This is the turning half of a robot arm's twist joint. It links a servo to the next arm section, hand or head. Heights are from the servo's face.

- Servo horn: 20 mm across, top at 5 mm. On it sits a steel square of 15.97 mm with 3.5 mm corners, 6 mm high, turned 45 degrees to the screw pattern below. It gives the torque, 5.9 N m at peak, and must slide freely endwise. It goes in through this part's end face once this part is on the horn, and is held by four M3 screws, whose heads reach 14 mm.
- Two bearings, 25 x 37 x 7, lie at 10 to 17 and 29 to 36 mm. Their inner rings are this part's only support, also endwise.
- End face at 64 mm, for four M3 screws at x ±8, y ±14.5.
- A hand's cuff, 42.4 mm inside, slips over the end. Two M3 screws enter it at y, 3 mm from the face. A 4 mm lead must pass between part and cuff.
- Bending at the outer bearing: 3.1 N m.
- 300 a year, indoors.

Bearing seats and horn pilot must share one axis, so the hub is turned from 6061-T6 bar. The seat is 25.006 mm, a light press for the inner rings. A shoulder at 36 mm and a circlip groove under 10 mm hold both bearings endwise.

A 20.5 mm bore leaves a 2.25 mm wall; 3.1 N m makes only about 4 MPa there. The bore stops at a 5 mm floor, broached to a 16 mm square for the steel driver. The 16.5 mm pilot hole takes the middle 4 mm of each flat, so peak torque presses the rest with up to about 48 MPa, at the flats' ends. A recess of 20.04 mm centres on the horn's rim, and the floor stays 0.8 mm above the horn, so no thrust reaches the servo. The groove lies round this floor, where more metal is left.

The 42 mm flange is 6 mm thick for the M3 threads in its face and rim. Two flats, milled 29 mm apart, open 6.7 mm to the cuff for the lead.

The model, in CadQuery:

```python
"""Twist hub."""

import cadquery as cq

HORN_D = 20
HORN_TOP = 5
DOG = (16, 3.5, 6)
DOG_PILOT = 16.5
DOG_TURN = 45
END_FLOAT = 0.8
BEARING = (25, 37, 7)
SLEEVE_H = 8
CLIP = (23.9, 1.2, 4.4, 3, 2)  # DIN 471 25: the groove's diameter, thickness, lug, back and the pliers' holes
HORN_RECESS = (HORN_D + 0.04, 2)
PLATE_T = 2
TWIST_BEARING_ZS = (PLATE_T + SLEEVE_H, 29)
HUB_TOP, HUB_FLANGE, HUB_FLATS, HUB_BORE, HUB_FLOOR = 64, (42, 6), 29, 20.5, 5  # the wrist's lead passes a flat
HUB_HOLES = [(x, y) for x in (8, -8) for y in (14.5, -14.5)]
JOURNAL_FIT = 0.006
PITCH = {2.5: 0.45, 3: 0.5, 4: 0.7, 5: 0.8, 8: 1.25}


def turned(profile):
    """A round body about Z from its (radius, z) corners."""
    return cq.Workplane("XZ").polyline(profile).close().revolve(360, (0, 0, 0), (0, 1, 0))


def tapped(size, depth):
    """A blind thread at its major diameter, with its tap drill's hole and point beyond."""
    core, end = (size - PITCH[size]) / 2, depth + 3 * PITCH[size]
    return turned([(0, -0.5), (size / 2, -0.5), (size / 2, depth), (core, depth), (core, end), (0, end + 0.6 * core)])


def journal_profile(horn_top, bearing_zs):
    """A shaft with a lead-in, the groove of its circlip, the seat of both bearings and their shoulder."""
    r, (groove_d, clip_t, *_), start = (BEARING[0] + JOURNAL_FIT) / 2, CLIP, horn_top - HORN_RECESS[1]
    groove, shoulder = bearing_zs[0] - clip_t - 0.1, bearing_zs[1] + BEARING[2]
    return [
        (r - 0.6, start),
        (r, start + 0.6),
        (r, groove),
        (groove_d / 2, groove),
        (groove_d / 2, bearing_zs[0]),
        (r, bearing_zs[0]),
        (r, shoulder),
        (r + 1, shoulder),
    ]


def recess_profile(horn_top):
    """The pilot that takes the horn's rim."""
    d, depth = HORN_RECESS
    return [(d / 2 + 0.4, horn_top - depth), (d / 2, horn_top - depth + 0.4), (d / 2, horn_top + END_FLOAT)]


def flange_profile(r, flange, top):
    rim, under = flange[0] / 2, top - flange[1]
    return [(r, under), (rim - 0.4, under), (rim, under + 0.4), (rim, top - 0.4), (rim - 0.4, top)]


HUB_OUTSIDE = journal_profile(HORN_TOP, TWIST_BEARING_ZS)
HUB_OUTSIDE += flange_profile(HUB_OUTSIDE[-1][0], HUB_FLANGE, HUB_TOP)


def hollow(outside, horn_top):
    """The profile of a shaft that is bored from its flange down to the floor in which the dog slides."""
    under, floor = horn_top + END_FLOAT, horn_top + END_FLOAT + HUB_FLOOR
    return [
        (DOG_PILOT / 2, under),
        *recess_profile(horn_top)[::-1],
        *outside,
        (HUB_BORE / 2, outside[-1][1]),
        (HUB_BORE / 2, floor),
        (DOG_PILOT / 2, floor),
    ]


flats = cq.Workplane("XY").box(HUB_FLATS, 2 * HUB_FLANGE[0], 2 * HUB_TOP, centered=(True, True, False))

dog_socket = (
    cq.Workplane("XY", origin=(0, 0, HORN_TOP))
    .rect(DOG[0], DOG[0])
    .extrude(END_FLOAT + HUB_FLOOR + 1)
    .edges("|Z")
    .fillet(DOG[1])
    .rotate((0, 0, 0), (0, 0, 1), DOG_TURN)
)

flange_holes = (
    cq.Workplane("XY", origin=(0, 0, HUB_TOP + 0.5))
    .pushPoints(HUB_HOLES)
    .circle(3 / 2)
    .extrude(-(HUB_FLANGE[1] + 1))
)

rim_tap = (
    tapped(3, 6)
    .rotate((0, 0, 0), (1, 0, 0), 90)
    .translate((0, HUB_FLANGE[0] / 2, HUB_TOP - HUB_FLANGE[1] / 2))
)

result = (
    turned(hollow(HUB_OUTSIDE, HORN_TOP))
    .intersect(flats)
    .cut(dog_socket)
    .cut(flange_holes)
    .cut(rim_tap)
    .cut(rim_tap.mirror("XZ"))
)
```
